- Link that carries the idler pivot of a gimbal's ball, and a counterweight beside it.
- Origin on the pivot axis; x toward the fork, z up.
- Idler housing: 38 mm flange on the inner face, spigot 22.9 mm across and 4 long, four M2.5 screws on a 32.5 mm circle at 0, 90, 180 and 270°.
- Counterweight, 0.11 kg, on the outer face, centred at x = 37.5, z = −9.5; M2.5 screws at (43.6, 2.5) and (25.5, −3.4).
- Fork: M3 threads at x = 55.5 and 65.5, z = 0. That end lies between two plates 12 mm apart.
- In assembly the pivot sets the position, and the fork screws are tightened last.
- At 3 g the ball puts 17 N on the pivot, downward.
- Make 20 a year. Low mass matters.

Nothing here needs more than one thickness, so the prong is routed from 4 mm phenolic laminate, at about half the density of aluminium.

The load bends it in its own plane. At the first fork screw, 17 N at 55.5 mm and the counterweight make about 1.0 N m. The 11.9 × 4 section less its 3.2 hole has some 93 mm³, so the stress is about 11 MPa, which the laminate carries easily.

The round end is 38 mm, like the flange that it backs, with a 23 mm hole for the spigot. Radii of 12 mm lead into the straight part, so there is no notch where it narrows. At 11.9 wide, the tail slips between the plates with 0.1 to spare.

The fork holes are 3.2 for M3. That play lets the pivot place the prong before the screws clamp it. From then on friction alone holds it.

The part in CadQuery (millimetres):

```python
"""Near prong, drawn flat: y here is the brief's z (up), and z runs outward from the inner face."""

import math
import cadquery as cq

CLEAR = {2: 2.2, 2.5: 2.7, 3: 3.2}
FORK_T = 4
FORK_GAP = 12
PRONG_END, PRONG_SCREWS, PRONG_D, PRONG_BLEND = 70.5, (55.5, 65.5), 38, 12
IDLER_SPIGOT = 23
IDLER_CIRCLE = 32.5
WEIGHT_AT = (37.5, -9.5)
WEIGHT_CIRCLE = 27
WEIGHT_TURN = 63


def polar(r, angle):
    return r * math.cos(math.radians(angle)), r * math.sin(math.radians(angle))


def ring_of(d, angles):
    return [polar(d / 2, a) for a in angles]


def prong(d, end, screws):
    arm = cq.Workplane("XY").box(end, FORK_GAP - 0.1, FORK_T, centered=(False, True, False))
    body = cq.Workplane("XY").circle(d / 2).extrude(FORK_T).union(arm)
    body = body.edges("|Z").edges("<X").fillet(PRONG_BLEND)
    body = body.edges("|Z and >X").fillet(1)
    return (
        body.faces(">Z")
        .workplane(origin=(0, 0, 0))
        .pushPoints([(x, 0) for x in screws])
        .hole(CLEAR[3])
    )


IDLER_SCREWS = ring_of(IDLER_CIRCLE, range(0, 360, 90))
WEIGHT_HOLES = ring_of(WEIGHT_CIRCLE, range(WEIGHT_TURN, 360, 90))
WEIGHT_SCREWS = [(WEIGHT_AT[0] + x, WEIGHT_AT[1] + z) for x, z in WEIGHT_HOLES[:2]]

result = (
    prong(PRONG_D, PRONG_END, PRONG_SCREWS)
    .faces(">Z")
    .workplane(origin=(0, 0, 0))
    .hole(IDLER_SPIGOT)
    .faces(">Z")
    .workplane(origin=(0, 0, 0))
    .pushPoints(IDLER_SCREWS + WEIGHT_SCREWS)
    .hole(CLEAR[2.5])
)
```
